Under the edge-trimming disc of a robotic mower, fingers can reach the blades from the open side. Guard the outer half of the disc from below, and let standing grass through.

Origin on the disc's axis in the plane of the blades; x forward, y outward (to the mower's right), z up.

- Blades sweep a radius of 72 mm. Their screw heads reach down to z = −2.2.
- At the lowest cut the ground is at z = −25. Leave at least 10 mm above it.
- Fixing points face down: one at x = −59, y = 60, z = 25, the other at x = 69, y = 59, z = 22. Each takes a 3.9 × 19 mm screw.
- A side plate closes the outside at y = 82.9.

A 12 mm finger must not pass. When it presses up with 30 N, the guard must not touch the screw heads. Wet grass and grit all season; 20,000 a year.

Grass is thin and upright, a finger is 12 mm thick, so a grille separates them. Its slots are 7 mm wide and its bars 3 mm, running fore and aft so that grass slides along them.

The grille lies between z = −13 and −7. That leaves 12 mm to the ground at the lowest cut and 4.8 mm to the screw heads. The bars are 6 mm deep for stiffness. The longest spans 148 mm, and 30 N in its middle bends it by about 30 × 148³/(192 × 5,500 × 54) = 1.7 mm. That holds for ends that cannot turn. A frame only 3 mm wide there would twist; with ends free to turn, the bar would bend four times as far, 6.8 mm, which is more than the 4.8 mm. Both ends of the frame are therefore 10 mm wide, and reach to x = −81 and 87. They also carry the inner edge, 62 mm from the posts. There 30 N in the middle bends them by about 15 × 62³/(3 × 5,500 × 180) = 1.2 mm, which makes 2.9 mm with the bar. The frame's twist and the posts still add to the 2.9 mm, so a test must show that it stays clear.

Sideways the bars are only 3 mm thick, and alone they would not stop a finger. A round 12 mm fingertip, pressed into a slot with 30 N, pushes each bar aside with 15 × 3.5/√(6² − 3.5²) = 10.8 N and would bend it by 10.8 × 148³/(192 × 5,500 × 13.5) = 2.5 mm. The slot would open to about 12 mm, the push would grow as it opens, and the finger would pass. Two crossbars, 3 mm wide and 6 mm deep, therefore tie all the bars at x = −22 and 28. They leave 47 mm of bar free, which gives way by less than 0.5 mm. Grass bends under them, as under the frame, and rises again behind.

Eight rows of slots bring the grille's inner edge to y = −4, just past the disc's axis. With six it would begin 16 mm outward of the axis, and a strip of the outer half would stay open.

Glass-filled PP gives that stiffness and does not mind water. Slots and posts all draw upright, so a two-plate mould makes it.

Two posts, 12.6 mm thick, rise outside the blades' circle to the fixing points, the nearer one with more than 5 mm to spare. They are hollow from below, so the screw heads sit deep inside, away from grit.

The model, in build123d:

```python
"""Finger guard. A grille under the edge disc, which lets grass rise between its bars and keeps fingers out. It hangs on two hollow posts.

Here x points forward, y to the mower's left and z up from the ground, with the deck at its highest cut.
The disc's axis stands at x = 212, y = -170, and the plane of its blades is z = 75; the brief's y runs the other way.
"""

import math
from build123d import *

SUB = Mode.SUBTRACT
WALL = 3
DRAFT = 0.0125
CLEAR = 4.4
PLATE_Z = 100
GRILLE = [(299, -166, 3), (131, -166, 3), (131, -226, 6), (156, -251, 6), (299, -251, 3)]  # its ends are 10 mm wide, against twist
GRILLE_Z, GRILLE_BAR, GRILLE_PITCH, GRILLE_POSTS = (62, 68), 3, 10, [(153, -230), (281, -229)]
GRILLE_SLOTS = [(141, 289)] * 5 + [(162, 272)] * 3  # from x, to x
GRILLE_CROSSBARS = (190, 240)  # x of their middles; they keep a finger from spreading the bars
GRILLE_SEATS = (PLATE_Z - WALL, PLATE_Z - 2 * WALL)  # where the screw heads bear; the front fixing point lies 3 mm lower


def oblong(x0, x1, y0, y1, r):
    return [(x1, y0, r), (x1, y1, r), (x0, y1, r), (x0, y0, r)]


def outline(corners, inset=0.0, z=0.0):
    """The sketch through counter-clockwise corners (x, y, radius), drawn in by inset, at height z."""
    points, edges, arcs = [Vector(x, y, z) for x, y, _ in corners], [], []
    for before, here, after, (_, _, r) in zip(points[-1:] + points, points, points[1:] + points[:1], corners):
        a, b = (here - before).normalized(), (after - here).normalized()
        turn = math.atan2(a.cross(b).Z, a.dot(b))
        way, inward = math.copysign(1, turn), Vector(-a.Y - b.Y, a.X + b.X).normalized()
        tip, r = here + inward * (inset / math.cos(turn / 2)), max(r - way * inset, 0.3)
        run = r * math.tan(abs(turn) / 2)
        arcs.append((tip - a * run, tip + inward * (way * r * (1 / math.cos(turn / 2) - 1)), tip + b * run))
    for arc, following in zip(arcs, arcs[1:] + arcs[:1]):
        edges += [Edge.make_three_point_arc(*arc), Edge.make_line(arc[2], following[0])]
    return Face(Wire(edges))


def drafted(corners, *levels, mode=Mode.ADD, at=Plane.XY):
    """A ruled loft of one outline through levels (z, inset)."""
    loft([at * outline(corners, inset, z) for z, inset in levels], ruled=True, mode=mode)


def turned(*profile, places=((0, 0),), mode=Mode.ADD):
    """A body of revolution through points (radius, z), at each of the places; a third number rounds that corner."""
    section = Face(Wire.make_polygon([(r, 0, z) for r, z, *_ in profile]))
    for r, z, blend in (point for point in profile if any(point[2:])):
        section = section.fillet_2d(blend, section.vertices().sort_by_distance((r, 0, z))[:1])
    with Locations(*places):
        add(Solid.revolve(section, 360, Axis.Z), mode=mode)


def posts(places, root, tip, d, mode=Mode.ADD, draft=DRAFT):
    """Bosses of diameter d at their tip, with draft toward the root."""
    turned((0, root), (d / 2 + abs(tip - root) * draft, root), (d / 2, tip), (0, tip), places=places, mode=mode)


def rounds(places, z0, z1, d, mode=Mode.ADD):
    turned((0, z0), (d / 2, z0), (d / 2, z1), (0, z1), places=places, mode=mode)


def holes(places, z0, z1, d):
    rounds(places, z0, z1, d, SUB)


(low, high), inner, slot = GRILLE_Z, GRILLE[0][1], GRILLE_PITCH - GRILLE_BAR
with BuildPart() as grille:
    drafted(GRILLE, (low, 0), (high, 0.1))
    for k, (start, end) in enumerate(GRILLE_SLOTS):
        y = inner - GRILLE_PITCH * (k + 1)
        ends = [start, *(x + way * GRILLE_BAR / 2 for x in GRILLE_CROSSBARS for way in (-1, 1)), end]
        for x0, x1 in zip(ends[::2], ends[1::2]):
            drafted(oblong(x0, x1, y, y + slot, 2), (low, 0), (high, -0.1), mode=SUB)
    for post, top in zip(GRILLE_POSTS, GRILLE_SEATS):
        posts([post], high - 1, top + WALL, 12.6)
        posts([post], low, top, 8, SUB)
        holes([post], top - 1, top + WALL + 1, CLEAR)

result = grille.part
```
